- Job: a horizontal plate that carries an upright slurry pump on a dredger's lifting boom, above the end of its suction duct.
- Datum: the pump's axis.
- Pump: about 50 kg, 250 mm flange, inlet 90 mm. Four M10 × 30 screws from below on a 228 mm circle, at 45 degrees; before they reach their thread they also pass 10 mm of the pump's own plate, and they need at least 10 mm of thread.
- Duct: its side plates stand under the seat, 62 to 67 mm each side of the middle, from 162 mm ahead to 65 mm behind. They are welded to it, and so is the duct's back wall between them, 55 to 60 mm behind.
- An upright plate crosses 162 mm ahead.
- Ram lugs: the lifting rams' two inner lugs end on top of the seat, 108 to 114 mm each side, from its front edge back to 135 mm ahead. They are welded to it.
- Boom arms: inner faces 168 mm each side, there to weld to from 115 to 162 mm ahead.
- Shocks of three times the weight, under water. Keep it light, since it hangs on the boom. 40 a year.

The seat is a single flat plate of 7.94 mm S235, cut by laser. A 30 mm screw passes it and the pump's 10 mm and still has 12 mm of thread.

The outline follows the load. At the front the plate is 336 mm wide and reaches both arms, where it is welded. Behind that it narrows to 210 mm, less than the pump's flange but enough for its screws, which saves weight on the boom. The rear corners have a 25 mm radius, almost concentric with the rear screws, so the metal round each hole is even.

Three times 50 kg is 1.5 kN, hanging behind the arms. The duct's two side plates, welded underneath, act as ribs and carry most of that.

The inlet hole is 94 mm, 2 mm larger all round than the pump's, so its edge never stands in the flow. The 11 mm screw holes lie 81 mm off the middle, and the screw heads clear the duct's sides by over 4 mm.

CAD program (OpenSCAD, mm):

```openscad
// Pump seat. z = 0 is its underside; the pump's axis stands at x = -190, y = 0, and -x points ahead.

$fn = 180;

T8 = 7.94;
CLEAR_10 = 11;  // clearance hole
TOWER_BACK = -352;
ARM_Y = 168;
PUMP_X = -190;
PUMP_BOLTS = 228;
INLET_D = 90;

function unit(v) = v / norm(v);

function xy(p) = [p[0], p[1]];

// The arc of radius r that rounds corner p between its neighbours a and b.
function rounded(a, p, b, r) =
    let (
        u = unit(a - p),
        v = unit(b - p),
        half = acos(u * v) / 2,
        centre = p + unit(u + v) * r / sin(half),
        from = p + u * r / tan(half) - centre,
        start = atan2(from[1], from[0]),
        sweep = sign(cross(-u, v)) * (180 - 2 * half),
        steps = ceil($fn * abs(sweep) / 360)
    )
    [for (k = [0:steps]) centre + r * [cos(start + sweep * k / steps), sin(start + sweep * k / steps)]];

// A polygon; a third number rounds that corner.
module outline(points) {
    n = len(points);
    polygon([
        for (i = [0:n - 1])
            let (p = points[i])
            each len(p) == 3
                ? rounded(xy(points[(i + n - 1) % n]), xy(p), xy(points[(i + 1) % n]), p[2])
                : [p]
    ]);
}

module bolt_circle(d, count, start = 0) {
    for (k = [0:count - 1])
        rotate(start + k * 360 / count)
            translate([d / 2, 0])
                children();
}

module seat() {
    linear_extrude(height = T8)
        difference() {
            outline([
                [TOWER_BACK, -ARM_Y],
                [-305, -ARM_Y],
                [-255, -105, 30],
                [-85, -105, 25],
                [-85, 105, 25],
                [-255, 105, 30],
                [-305, ARM_Y],
                [TOWER_BACK, ARM_Y]
            ]);
            translate([PUMP_X, 0]) {
                circle(r = INLET_D / 2 + 2);
                bolt_circle(PUMP_BOLTS, 4, 45)
                    circle(d = CLEAR_10);
            }
        }
}

seat();
```
